- Upright bar on the hinged side of a moulded cabinet door, 430 mm high; fits a left or a right door.
- Mitred to a bar of the same section at both ends.
- Carries a 3 mm panel: its edge is 60.75 mm in from the door's outer edge, its rear face 4.5 mm in front of the door's back.
- Two concealed hinges, 125 mm above and below the middle. Each has a cup 35 mm across and 12 deep, set from the back, 3 mm from the door's edge. Two 3.5 x 16 screws through a 2 mm wing sit 45 mm apart and 9.5 mm further in than the cup's centre.
- 100 N on the door's far edge puts about 140 N on each hinge.
- Nothing may show at the front.
- 800 a year, indoor use.

The cup decides the thickness. In 18 mm MDF a pocket 12 deep leaves 6 mm under the flat of the face. Close to the edge, where the moulding falls away, about 3.5 mm remain, so the outer moulding is kept small there: a 5 mm round and a shallow cove.

The width of 68 mm keeps the cups, which end 38 mm in, well clear of the panel's groove, which starts at 60. The screw pilots are 2.5 mm and 14.5 deep, so they stay blind by 3.5 mm.

Both ends are mitred, with two 6 mm dowels in each. These end beyond the hinge screws. The borings are symmetrical about the middle, so one piece serves both doors.

CAD program (CadQuery, mm):

```python
"""Hinge stile, lying face up: X along it from its middle, Y in from the door's outer edge, Z up from the door's back."""

import math

import cadquery as cq

FRAME = 18
SHEET = 3
DOWEL_D = 6
DOWEL_L = 30
DOOR_H = 430
MEMBER_W = 68
OGEE_R, OGEE_COVE_R, OGEE_DROP = 5, 3, 2
QUIRK_Y, QUIRK_D = 50.5, 3
HOLLOW_Y, HOLLOW_R, HOLLOW_DEPTH = 65, 10, 6
GROOVE_Z, GROOVE_W, GROOVE_DEPTH = 4.5, SHEET + 0.2, 8  # the panel is glued in
MITRE_DOWEL_Y = (24, 44)
HINGE_X = (-125, 125)
CUP_D, CUP_DEPTH, CUP_EDGE, CUP_SCREWS, CUP_SCREW_IN = 35, 12, 3, 45, 9.5
CUP_Y = CUP_EDGE + CUP_D / 2
WING_T = 2
CUP_SCREW_L = 16
CUP_PILOT = 2.5
BOTH = (-1, 1)


def half_chord(radius, depth):
    """Half the width of a cove at the face it is cut into."""
    return math.sqrt(radius**2 - (radius - depth) ** 2)


def mitre_dowels(length, end):
    """The axis and the places of the two dowels in one mitre."""
    return (end, 1, 0), [(end * (length / 2 - y), y, FRAME / 2) for y in MITRE_DOWEL_Y]


def door_member(length):
    shoulder = FRAME - OGEE_DROP
    member = (
        cq.Workplane("YZ")
        .moveTo(0, 0)
        .lineTo(0, shoulder - OGEE_R)
        .tangentArcPoint((OGEE_R, shoulder), relative=False)
        .tangentArcPoint((OGEE_R + half_chord(OGEE_COVE_R, OGEE_DROP), FRAME), relative=False)
        .lineTo(QUIRK_Y - QUIRK_D / 2, FRAME)
        .threePointArc((QUIRK_Y, FRAME - QUIRK_D / 2), (QUIRK_Y + QUIRK_D / 2, FRAME))
        .lineTo(HOLLOW_Y - half_chord(HOLLOW_R, HOLLOW_DEPTH), FRAME)
        .threePointArc(
            (HOLLOW_Y - 0.6 * HOLLOW_R, FRAME - HOLLOW_DEPTH + 0.2 * HOLLOW_R),
            (HOLLOW_Y, FRAME - HOLLOW_DEPTH),
        )
        .lineTo(MEMBER_W, FRAME - HOLLOW_DEPTH)
        .lineTo(MEMBER_W, GROOVE_Z + GROOVE_W)
        .lineTo(MEMBER_W - GROOVE_DEPTH, GROOVE_Z + GROOVE_W)
        .lineTo(MEMBER_W - GROOVE_DEPTH, GROOVE_Z)
        .lineTo(MEMBER_W, GROOVE_Z)
        .lineTo(MEMBER_W, 0)
        .close()
        .extrude(length / 2, both=True)
    )
    mitred = (
        cq.Workplane("XY")
        .polyline([
            (-length / 2, 0),
            (length / 2, 0),
            (length / 2 - MEMBER_W, MEMBER_W),
            (MEMBER_W - length / 2, MEMBER_W),
        ])
        .close()
        .extrude(FRAME)
    )
    member = member.intersect(mitred)
    for end in BOTH:
        axis, points = mitre_dowels(length, end)
        for point in points:
            dowel = (
                cq.Workplane(cq.Plane(origin=point, normal=axis))
                .circle(DOWEL_D / 2)
                .extrude(-(DOWEL_L / 2 + 1))
            )
            member = member.cut(dowel)
    return member


cups = (
    cq.Workplane("XY")
    .pushPoints([(x, CUP_Y) for x in HINGE_X])
    .circle(CUP_D / 2)
    .extrude(CUP_DEPTH)
)
pilots = (
    cq.Workplane("XY")
    .pushPoints([(x + s * CUP_SCREWS / 2, CUP_Y + CUP_SCREW_IN) for x in HINGE_X for s in BOTH])
    .circle(CUP_PILOT / 2)
    .extrude(CUP_SCREW_L - WING_T + 0.5)
)

result = door_member(DOOR_H).cut(cups).cut(pilots)
```
